Across the front of a fume enclosure's floor, a low barrier must hold back a 5 litre spill while forearms, and apparatus of up to 15 kg, pass over it or rest on it. It is joined to the floor and to two kerbs 607.6 mm apart; measured from the floor's top face and front edge, the rear wall is 562 mm back, and at each end an M6 nut 11 mm across, with its screw, reaches 7 mm inward from the kerb on an axis 15 mm back and 13.8 mm up. The shut sash ends 33.5 mm up and 1.7 mm ahead of the edge, and room air must still enter below it; the part meets solvents, ethanol, bleach and detergent, and 400 are made a year.

Five litres on this floor stand about 16 mm deep. The sill rises 28.8 mm, which holds that with room for slopping and leaves about 11 mm under the sash for air.

It is one strip of 1.2 mm DC01 steel, laser cut and bent once. The front leg stands flush with the floor's edge, turns over a nose of 15 mm outside radius, and runs down at 45 degrees to the floor. Arms meet no edge, and the ramp can be wiped. Both long edges bear on the floor, so apparatus resting on the nose is carried along the whole length.

The nose is centred on the screw axis. That leaves about 8 mm round each nut inside the hollow. The strip is 607.6 mm long to meet both kerbs. Its seams with them and along the foot of the ramp are welded liquid-tight from the spill's side, and the epoxy powder coat follows.

The part in OpenSCAD (millimetres):

```openscad
// Sill.

$fn = 96;

SHEET = 1.21;
HALF = 305;  // from the middle to the outer face of a kerb, which is SHEET thick
SILL_Z = 15;
SILL_R = 15;
SILL_RAMP = 45;

// Points of an arc about the origin, from angle a to angle b.
function arc(r, a, b) =
    let (n = ceil($fn * abs(b - a) / 360))
    [for (i = [0:n]) let (w = a + (b - a) * i / n) r * [cos(w), sin(w)]];

// Front leg, nose and ramp of the sill, about the nose's centre.
module sill_section() {
    foot = SHEET - SILL_Z;
    bend = 90 + SILL_RAMP;
    peak = [SILL_R, SILL_R * tan(bend / 2)];
    toe_z = foot + SHEET * cos(SILL_RAMP);
    toe = [SILL_R - (peak[1] - toe_z) / tan(SILL_RAMP), toe_z];

    polygon(concat(
        [[SILL_R, foot]],
        arc(SILL_R, 0, bend),
        [toe, toe + SHEET * [sin(SILL_RAMP), -cos(SILL_RAMP)]],
        arc(SILL_R - SHEET, bend, 0),
        [[SILL_R - SHEET, foot]]
    ));
}

module sill() {
    rotate([90, 0, 0])
        linear_extrude(height = 2 * (HALF - SHEET), center = true)
            sill_section();
}

sill();
```
